- Joins a gantry column to its foot and holds one side of a wheel's axle. Gussets stand in pairs, 34 mm apart inside; eight a year.
- Datum: the corner where the column's outer face meets the top of the foot plate. Both are aluminium and can be welded to. The foot plate ends 325 mm out.
- Wheel axle: 12 mm diameter over a shoulder 45 mm long, 245 mm out and 28 mm up. It must line up through both gussets of a pair.
- A stiffener backs the column's thin web from 184 to 194 mm up.
- A stay's 8 mm clevis pin sits 310 mm out and 62 mm up. The rope runs up close to the column and pulls with up to 1 kN.
- Load: 2.2 kN upwards from the wheel, shared by the pair.

Half the wheel load, 1.1 kN, acts 245 mm from the column. The stay pulls the same way with up to 1 kN, 310 mm out, and on one gusset of the pair alone. The gusset is therefore tall at the column and low at its tip: 212 mm down to 77 mm, along a straight slope. At the column, (1,100 × 245 + 1,000 × 310) / (6 × 212² / 6) gives 13 MPa, so 6 mm plate is ample and still stands firmly for welding. Its top reaches past the stiffener, which takes the push that would otherwise dent the thin web.

The plate is laser-cut from 6061-T6, to weld to both neighbours. The 12 mm axle hole is finished together with its partner after welding, because welding heat would pull two finished holes out of line. The laser cuts it at 11 mm, since a hole cut at 12 mm would leave nothing to ream. The 0.5 mm left all round lets the pair be bored in line to 11.8 mm, then reamed to 12 mm. The axle's shoulder ends 1 mm short of the pair's 46 mm outside width, so it bears on one gusset over 5 mm only, with 1,100 / (12 × 5) = 18 MPa.

A 10 mm hole takes the stay's pin loosely and keeps 10 mm of metal to the plate's end. The edges are broken by 0.3 mm for the hands.

The model, in build123d:

```python
"""Gusset. x counts outward from the column's middle and y up from the floor, so the brief's corner lies at (225, 88)."""

from functools import cache
from build123d import *

EDGE_BREAK = 0.3  # filed on the cut edges of pieces that are too long to tumble
LADDER_W = 450
HALF = LADDER_W / 2
BASE_T = 5
WEB_H = 35
HEAD_T = 6
STRIP_H = 30
HEAD_TOP = BASE_T + WEB_H + HEAD_T
FOOT_Z = 80
FOOT_T = 8
FOOT_L = 1100
FOOT_TOP = FOOT_Z + FOOT_T
GUSSET_T = 6
GUSSET_TOP = 300
GUSSET_TIP = 165
WHEEL_Y = 470
TREAD_D = 80
WHEEL_Z = HEAD_TOP + STRIP_H + TREAD_D / 2
WHEEL_BEARING = (12, 28, 8)
REAM_ROOM = 1  # on the axle hole's diameter; a pair is bored and reamed in line after welding
FOOT_STAY = (535, 150)
LUG_HOLE = 10


def punch(d, spots):
    """Round holes in the sketch."""
    with Locations(*spots):
        Circle(d / 2, mode=Mode.SUBTRACT)


def outline(points, radius=0):
    """A polygon, with all its corners rounded if a radius is given."""
    with BuildSketch(mode=Mode.PRIVATE) as s:
        with BuildLine():
            Polyline(*points, close=True)
        make_face()
        if radius:
            fillet(s.vertices(), radius)
    return s.sketch


def break_edges(faces, t, size):
    """Chamfers the outline and the windows of a sheet `t` thick, on both its sides; a size of 0 leaves it as cut."""
    cut = [face for face in faces if any(abs(edge.length - t) < 1e-4 for edge in face.edges())]
    rim = {edge for face in cut for edge in face.edges()}
    if size:
        chamfer([edge for face in faces if face not in cut for edge in face.edges() if edge in rim and not edge.is_closed], size)


@cache
def make_gusset(edge=EDGE_BREAK):
    with BuildPart() as p:
        with BuildSketch():
            add(outline([(HALF, FOOT_TOP), (FOOT_L / 2, FOOT_TOP), (FOOT_L / 2, GUSSET_TIP), (HALF + 20, GUSSET_TOP), (HALF, GUSSET_TOP)]))
            punch(WHEEL_BEARING[0] - REAM_ROOM, [(WHEEL_Y, WHEEL_Z)])
            punch(LUG_HOLE, [FOOT_STAY])
        extrude(amount=GUSSET_T)
        break_edges(p.faces(), GUSSET_T, edge)
    return p.part


result = make_gusset()
```
